To measure a servo's output angle, a 6 x 2.5 mm magnet, magnetised across its diameter, must turn with the steel output shaft. The shaft's lower end is 12 mm across and has a 6 mm hole 32 mm deep. A circuit board lies 6.5 mm below that end; its sensor stands 1.8 mm high on the shaft's axis and reads best with the magnet 1 to 1.5 mm away. The part turns at 26 rpm, carries no load and sits inside the sealed case. It goes in from below after the shaft is fitted, and the servo's centre is calibrated after that. One is needed per servo, 1,000 a year.

Set straight into the shaft, the magnet would lose much of its field to the steel. The holder is therefore brass, which is not magnetic and turns easily, and it keeps the magnet outside the shaft.

A flange of 9 mm diameter and 3.5 mm height stands against the shaft's end. Its lower face is then 3 mm above the board, and 1.2 mm from the sensor. The magnet lies flush in a pocket of 6.1 x 2.5 mm, with 1 mm of brass between it and the steel.

A stem 5.96 mm across and 4 mm long centres the holder in the shaft's hole, with 0.04 mm left for adhesive. With no load to carry, bonding is enough for both magnet and stem, and it puts no force on a shaft that is already in its bearings. The angle at which it is bonded does not matter, since the centre is calibrated afterwards.

The model, in build123d:

```python
"""Magnet holder. z = 0 is its lower face, where the magnet lies; the stem points up.
DECK_Z, SHAFT_Z (the shaft's lower end) and MAGNET_Z (the holder's lower face) are heights above the case's bottom."""

from build123d import *

LEAD_IN = 0.3
DECK_Z = 51.5
ROOT_R = 0.5  # for corners named in roots; this part has none
BEARING_W = 10
SHAFT_Z = DECK_Z - BEARING_W - 0.5
MAGNET_POCKET_D = 6.1
MAGNET_T = 2.5
MAGNET_Z = 37.5
HOLDER_D = 9
STEM_D = 6
STEM_L = 4
GLUE_GAP = 0.04
DOWN = (Align.CENTER, Align.CENTER, Align.MAX)


def spots(points, z, up=True):
    """Places on a face at height z that looks up or down."""
    return Locations(*[Location((x, y, z), (0 if up else 180, 0, 0)) for x, y in points])


def turned(profile, roots=()):
    """The half section, as (diameter, z), of a round piece; roots: the corners that are rounded."""
    with BuildSketch(Plane.XZ) as section:
        with BuildLine():
            Polyline([(d / 2, z) for d, z in profile], close=True)
        make_face()
        for d, z in roots:
            fillet(section.vertices().sort_by_distance((d / 2, z, 0))[0], ROOT_R)
    return section.sketch


def seat(d, depth, lead=LEAD_IN):
    """A flat-bottomed bore with a lead-in, sunk from z = 0."""
    with BuildPart() as bore:
        Cylinder(d / 2, depth, align=DOWN)
        if lead:
            Cone(d / 2 - 0.1, d / 2 + lead, lead + 0.1, align=DOWN)
    return bore.part


def holder_profile():
    flange, stem = SHAFT_Z - MAGNET_Z, STEM_D - GLUE_GAP
    return [(HOLDER_D - 2 * LEAD_IN, 0), (HOLDER_D, LEAD_IN), (HOLDER_D, flange), (stem, flange), (stem, flange + STEM_L - LEAD_IN), (stem - 2 * LEAD_IN, flange + STEM_L)]


profile = holder_profile()
with BuildPart() as holder:
    revolve(turned([(0, 0), *profile, (0, profile[-1][1])]), Axis.Z)
    with spots([(0, 0)], 0, up=False):
        add(seat(MAGNET_POCKET_D, MAGNET_T), mode=Mode.SUBTRACT)

result = holder.part
```
